This part swings 90° on a prosthetic hand's palm and houses the servo that bends the thumb. Datum: the swing axis; X runs outward, Z toward the fingers. Z 0 lies 0.5 mm inside the palm's rear face.

- Swing: an M6 screw's plain shank. A 17 mm rubber washer has its face at Z −1.5; a disc spring presses from behind. A palm post, 7 mm deep, 8.5 mm beside and 3 mm above the axis, must stop both ends.
- Servo: 23 × 12 × 27.5 mm, 32 mm over its ears, with a 13.6 mm spool. Its lead must leave near the axis. It gives off 0.25 W.
- Thumb: a 15 mm tongue on a 2 mm pin at X 79, Z 3.5, leaning 14° toward the fingers, bending 82°. A link's 2 mm pin sits 4.9 mm from it, at 138° from the open thumb's line. A 0.6 mm tendon bends the thumb; a return spring of 0.65 mm wire, 7.4 mm over its coil, rests an 11 mm leg in the fork.
- A flat lid closes the front. A post on its inside holds down the servo's ear nearer the axis, which has no screw.
- A rubber pad, 11 × 20 × 1.5 mm, is glued to the flank toward the palm.

A 20 N push 84 mm beyond the pin bends it back. 30 a year.

Bulk is set by the servo, so the block is a hood around it on a narrower stem. The hood is 26 mm wide at most and 22 mm deep behind Z 0. It is PETG, printed on its open face with supports under the foot and the fork's cheeks. The foot's face, which turns on the rubber washer, is then sanded smooth. Holes for pins and pivot are drilled to size.

The foot is 15.5 mm long on the M6 shank, in a 6.1 mm bore, because the push on the thumb tries to tip it. Its 8.5 mm radius covers the rubber washer. One flank meets the palm's post at one end of the swing, and a 6 mm wide tail meets it at the other.

The servo drops in from the front. Its lead runs down a channel in the back and leaves through a flank at X 12.5, 15 mm from the axis, where the whole swing moves it by only about 24 mm. Three slots in one flank let out heat.

The fork is 15.5 mm wide inside, and its 1.98 mm holes grip both pins. A duct leads the tendon in, flared toward the spool.

The part in FreeCAD (millimetres):

```python
"""Thumb block."""

import math

import FreeCAD as App
import Part
from FreeCAD import Vector

FINGER_W = 15
FINGER_T = 14
JOINT_R = FINGER_T / 2
JOINT_ROOM = JOINT_R + 0.3
SHOULDER = 4.2  # where a shoulder ends bluntly, on the back
SIDE_PLAY = 0.5
LINK_Y = 2.7
LINK_SLIT = 1.6
ROOT_CRANK = (4.9, 138)
LINK_IN = LINK_Y - LINK_SLIT / 2
SLOT_W = 7
SPRING_Y = LINK_IN - SLOT_W / 2
STOP_Z = -4.2  # the fork's nose, which the tongue's web meets when straight
PIN_TIGHT = round(25.4 * 5 / 64, 3)
DUCT_W, DUCT_FLOOR, LIP_R = 2, 3.8, 2  # each duct's roof ends in a round lip, over which the tendon runs
FORK_LIP = JOINT_ROOM + LIP_R
SEAT_H, SEAT_END, SEAT_LEAD = 1.3, 12.5, 1.5  # seats of the spring's legs
WIRE = 0.65
COIL_D = 7.4
COIL_R = (COIL_D - WIRE) / 2
KNUCKLE_BACK = 12.5
PAD_T = 1.5
VENT_W = 1.6
SERVO_L, SERVO_W, SERVO_EARS, SERVO_HOLES = 23, 12, 32, 28
SERVO_DOWN = 16.7
SERVO_AXIS = 6
SERVO_MID = SERVO_AXIS - SERVO_L / 2
SERVO_LEAD_Z = 4 - SERVO_DOWN
LEAD_NOTCH = (1.5, 3.8)
SPOOL_FLANGE = 6.8
SPOOL_LOW = 11.2
FOOT_R, FOOT_FRONT, FOOT_BACK = 8.5, -1.5, -17
TAIL_R = 13
TAIL_W = 6
SWING_STOP_L = 7
BLOCK_FACE, BLOCK_LID_T, BLOCK_LOW, BLOCK_HIGH, BLOCK_TOP = 14.5, 1.6, 22, 70.5, 84  # the block's front and lid
BLOCK_STEM = [(12, FOOT_R, FOOT_BACK), (35, 12, -21), (46, 13, -22)]  # X, half width and Z of the back
BLOCK_HOOD = [BLOCK_STEM[-1], (56, 12.8, -21.8), (66, 12.2, -19.4), (77, 11.4, -13.2), (87, 10.4, -3)]
THUMB_FORK_W, THUMB_CRANK_W = 23, 23.4  # across the starts of the holes for the joint's pin and the link's, just outside the hood's flanks
THUMB_PIN, THUMB_SET = (79, 3.5), 14  # the open thumb leans toward the fingers
THUMB_RANGE = 82
BLOCK_SERVO, BLOCK_LEAD_X = (44, -2.5), 12.5
BLOCK_SCREWS = [(27.5, 0), (60, -9.3), (60, 9.3)]
FLANK_PAD, FLANK_PAD_Y, FLANK_PAD_R = (39, 50, -9, 11), -12, 1  # rubber on the flank toward the palm: from and to in X and Z, on a flat seat
BLOCK_VENTS, BLOCK_VENT_Z = (42, 50, 54), (-16, -6)  # in the far flank
BLOCK_SEAM = 0.5
PIVOT_FREE = 6.1

X, Y, Z = Vector(1, 0, 0), Vector(0, 1, 0), Vector(0, 0, 1)
THUMB_ROOT = App.Placement(Vector(THUMB_PIN[0], 0, THUMB_PIN[1]), App.Rotation(Y, -THUMB_SET))


def block(x0, x1, y0, y1, z0, z1):
    return Part.makeBox(abs(x1 - x0), abs(y1 - y0), abs(z1 - z0), Vector(min(x0, x1), min(y0, y1), min(z0, z1)))


def layer(points, y0, y1):
    """An outline in the joint's plane, extruded along the pin."""
    corners = [Vector(x, y0, z) for x, z in points]
    return Part.Face(Part.makePolygon(corners + corners[:1])).extrude(Vector(0, y1 - y0, 0))


def rounded(x0, x1, y0, y1, r):
    """A rectangle with round corners, in XY."""
    def line(xa, ya, xb, yb):
        return Part.LineSegment(Vector(xa, ya, 0), Vector(xb, yb, 0)).toShape()

    def corner(x, y, angle):
        return Part.makeCircle(r, Vector(x, y, 0), Z, angle, angle + 90)

    return Part.Wire([
        line(x0 + r, y0, x1 - r, y0), corner(x1 - r, y0 + r, 270),
        line(x1, y0 + r, x1, y1 - r), corner(x1 - r, y1 - r, 0),
        line(x1 - r, y1, x0 + r, y1), corner(x0 + r, y1 - r, 90),
        line(x0, y1 - r, x0, y0 + r), corner(x0 + r, y0 + r, 180),
    ])


def lead_in(seat, into, d, lead):
    return Part.makeCone(d / 2 + lead, d / 2, lead, seat, into)


def bore(seat, into, d, depth, lead):
    """A hole down from the seat, with a lead-in."""
    return [Part.makeCylinder(d / 2, depth, seat, into), lead_in(seat, into, d, lead)]


def fork_room(bend):
    """What is taken from the end of a segment to make a fork round its pin, for a tongue that bends so far."""
    floor = -COIL_R - WIRE / 2
    half = (FINGER_W + SIDE_PLAY) / 2
    # the palm side of the joint ends where the other segment's face lies at the end of its bend: that is its stop
    turn = App.Rotation(Y, -bend)
    stop = turn.multVec(Vector(math.sqrt(JOINT_ROOM**2 - JOINT_R**2), 0, JOINT_R))
    stop_end = turn.multVec(Vector(JOINT_R * math.tan(math.radians(bend / 2)), 0, JOINT_R))
    shoulder_z = -math.sqrt(JOINT_ROOM**2 - SHOULDER**2)
    points = [(stop.x, stop.z), (stop_end.x, JOINT_R), (-JOINT_ROOM, JOINT_R), (-JOINT_ROOM, 16), (14, 16),
              (14, -JOINT_ROOM), (-SHOULDER, -JOINT_ROOM), (-SHOULDER, shoulder_z)]
    corners = [Vector(x, -half, z) for x, z in points]
    arc = Part.Arc(corners[-1], Vector(-JOINT_ROOM, -half, 0), corners[0]).toShape()
    room = Part.Face(Part.Wire([Part.makePolygon(corners), arc])).extrude(Vector(0, 2 * half, 0))
    nose = (SLOT_W - SIDE_PLAY) / 2
    room = room.cut(block(-JOINT_ROOM, 0, SPRING_Y - nose, SPRING_Y + nose, -JOINT_ROOM, STOP_Z))
    room = room.fuse(block(-JOINT_ROOM, 0, LINK_IN - SLOT_W, LINK_IN, 0, JOINT_R))
    seat = layer([(-SEAT_END, floor), (0, floor), (0, 0), (SEAT_LEAD - JOINT_ROOM, floor + SEAT_H + SEAT_LEAD),
                  (-JOINT_ROOM - SEAT_LEAD, floor + SEAT_H), (-SEAT_END, floor + SEAT_H)], LINK_IN, LINK_IN - SLOT_W)
    return room.fuse(seat).removeSplitter()


def duct(start, end):
    """The tendon's way under a roof from one round lip to the next."""
    roof = JOINT_R - LIP_R
    slant = LIP_R * math.sqrt(0.5)

    def at(x, z):
        return Vector(x, -DUCT_W / 2, z)

    way = Part.Wire([
        Part.makePolygon([at(start - LIP_R, JOINT_R), at(start - LIP_R - 1, JOINT_R), at(start - LIP_R - 1, DUCT_FLOOR),
                          at(end + LIP_R + 1, DUCT_FLOOR), at(end + LIP_R + 1, JOINT_R), at(end + LIP_R, JOINT_R)]),
        Part.Arc(at(end + LIP_R, JOINT_R), at(end + slant, JOINT_R - slant), at(end, roof)).toShape(),
        Part.LineSegment(at(end, roof), at(start, roof)).toShape(),
        Part.Arc(at(start, roof), at(start - slant, JOINT_R - slant), at(start - LIP_R, JOINT_R)).toShape(),
    ])
    return Part.Face(way).extrude(Vector(0, DUCT_W, 0))


def root_duct():
    """Through the wall behind a digit's first fork; it flares sideways toward the spool."""
    start = LIP_R - KNUCKLE_BACK
    flare = [Vector(start, -DUCT_W / 2, DUCT_FLOOR), Vector(start, DUCT_W / 2, DUCT_FLOOR),
             Vector(start - 2 * LIP_R, DUCT_W, DUCT_FLOOR), Vector(start - 2 * LIP_R, -DUCT_W, DUCT_FLOOR)]
    return [duct(start, -FORK_LIP),
            Part.Face(Part.makePolygon(flare + flare[:1])).extrude(Vector(0, 0, JOINT_R - LIP_R - DUCT_FLOOR))]


def pin_hole(x, z, d, width):
    near, far = Vector(x, -width / 2, z), Vector(x, width / 2, z)
    return bore(far, -Y, d, width, 0.3) + [lead_in(near, Y, d, 0.3)]


def block_section(x, half, back):
    section = rounded(-half, half, back, BLOCK_FACE + BLOCK_LID_T + 0.6, 2.8)
    section.Placement = App.Placement(Vector(x, 0, 0), App.Rotation(Vector(1, 1, 1), 120))
    return section


def thumb_block_skin():
    stem = Part.makeLoft([block_section(*row) for row in BLOCK_STEM], True, True)
    hood = Part.makeLoft([block_section(*row) for row in BLOCK_HOOD], True, False, False, 8)
    side = layer([(BLOCK_TOP, 0), THUMB_PIN, (BLOCK_HIGH + 3.5, THUMB_PIN[1] + 3), (BLOCK_HIGH, BLOCK_FACE), (BLOCK_LOW, BLOCK_FACE),
                  (BLOCK_LOW, FOOT_FRONT), (0, FOOT_FRONT), (0, -30), (BLOCK_TOP, -30)], -20, 20)
    side = side.fuse(Part.makeCylinder(JOINT_R, 40, Vector(THUMB_PIN[0], 20, THUMB_PIN[1]), -Y))
    skin = stem.fuse(hood).removeSplitter().common(side.removeSplitter())

    foot_end = BLOCK_STEM[0][0]
    corners = [Vector(0, -FOOT_R, FOOT_BACK), Vector(foot_end, -FOOT_R, FOOT_BACK),
               Vector(foot_end, FOOT_R, FOOT_BACK), Vector(0, FOOT_R, FOOT_BACK)]
    arc = Part.Arc(corners[-1], Vector(-FOOT_R, 0, FOOT_BACK), corners[0]).toShape()
    foot = Part.Face(Part.Wire([Part.makePolygon(corners), arc])).extrude(Vector(0, 0, FOOT_FRONT - FOOT_BACK))
    tail = block(-TAIL_R, 0, -TAIL_W / 2, TAIL_W / 2, FOOT_FRONT - SWING_STOP_L, FOOT_FRONT)
    return skin.fuse(foot).fuse(tail).removeSplitter()


def flank_room(grow):
    x0, x1, z0, z1 = FLANK_PAD
    plan = Part.Face(rounded(x0 - grow, x1 + grow, z0 - grow, z1 + grow, FLANK_PAD_R + grow))
    plan.Placement = App.Placement(Vector(0, FLANK_PAD_Y, 0), App.Rotation(X, 90))
    return plan.extrude(Vector(0, -PAD_T, 0))


# the joint, in the frame of its pin
crank_r, crank_angle = ROOT_CRANK[0], math.radians(ROOT_CRANK[1])
joint = [fork_room(THUMB_RANGE)]
joint += pin_hole(0, 0, PIN_TIGHT, THUMB_FORK_W)
joint += pin_hole(crank_r * math.cos(crank_angle), crank_r * math.sin(crank_angle), PIN_TIGHT, THUMB_CRANK_W)
joint += root_duct()
cuts = [tool.transformed(THUMB_ROOT.toMatrix()) for tool in joint]

half = (FINGER_W + SIDE_PLAY) / 2
cuts.append(block(THUMB_PIN[0] + 2, 90, -half, half, -30, 0))

# room for the servo's ears, spool and case, with a notch for its lead, and the pilot hole of its screw
servo_x, servo_z = BLOCK_SERVO
mid, servo_end = servo_x - SERVO_MID, servo_x - SERVO_AXIS
ears, ears_w = (SERVO_EARS + 0.6) / 2, (SERVO_W + 0.6) / 2
case, case_w = (SERVO_L + 0.5) / 2, (SERVO_W + 0.5) / 2
case_low = servo_z - SERVO_DOWN - 0.4
cuts += [
    block(mid - ears, mid + ears, -ears_w, ears_w, servo_z, servo_z + 20),
    Part.makeCylinder(SPOOL_FLANGE + 0.6, 10, Vector(servo_x, 0, servo_z + SPOOL_LOW - 1)),
    block(mid - case, mid + case, -case_w, case_w, case_low, servo_z),
    block(servo_end - LEAD_NOTCH[0], servo_end + LEAD_NOTCH[0], -LEAD_NOTCH[1] / 2, LEAD_NOTCH[1] / 2, case_low, servo_z),
    Part.makeCylinder(0.8, 5.5, Vector(mid + SERVO_HOLES / 2, 0, servo_z), -Z),
]

floor = servo_z + SERVO_LEAD_Z + 2
cuts += [
    block(servo_end - 6, servo_end, -4.2, 4.2, floor, floor - 5.4),  # the lead and its plug pass here
    block(BLOCK_LEAD_X - 2.2, servo_end - 6, -4.2, 4.2, floor, -30),
    block(BLOCK_LEAD_X - 2.2, BLOCK_LEAD_X + 2.2, -20, 0, floor, -30),  # it leaves near the swing axis
]

for x, y in BLOCK_SCREWS:
    cuts += bore(Vector(x, y, BLOCK_FACE), -Z, 3, 4.2, 0.3)
cuts += bore(Vector(0, 0, FOOT_FRONT), -Z, PIVOT_FREE, FOOT_FRONT - FOOT_BACK, 0.4)
cuts.append(lead_in(Vector(0, 0, FOOT_BACK), Z, PIVOT_FREE, 0.4))
for x in BLOCK_VENTS:
    cuts.append(block(x - VENT_W / 2, x + VENT_W / 2, 0, 20, *BLOCK_VENT_Z))
cuts.append(flank_room(0.2))

# the seam between stem and hood
x, half, back = BLOCK_STEM[-1]
core = Part.Face(block_section(x - BLOCK_SEAM, half - BLOCK_SEAM, back + BLOCK_SEAM)).extrude(Vector(2 * BLOCK_SEAM, 0, 0))
cuts.append(block(x - BLOCK_SEAM, x + BLOCK_SEAM, -20, 20, -30, BLOCK_FACE).cut(core))

body = thumb_block_skin()
for tool in cuts:
    body = body.cut(tool)

result = body.removeSplitter()
Part.show(result)
```
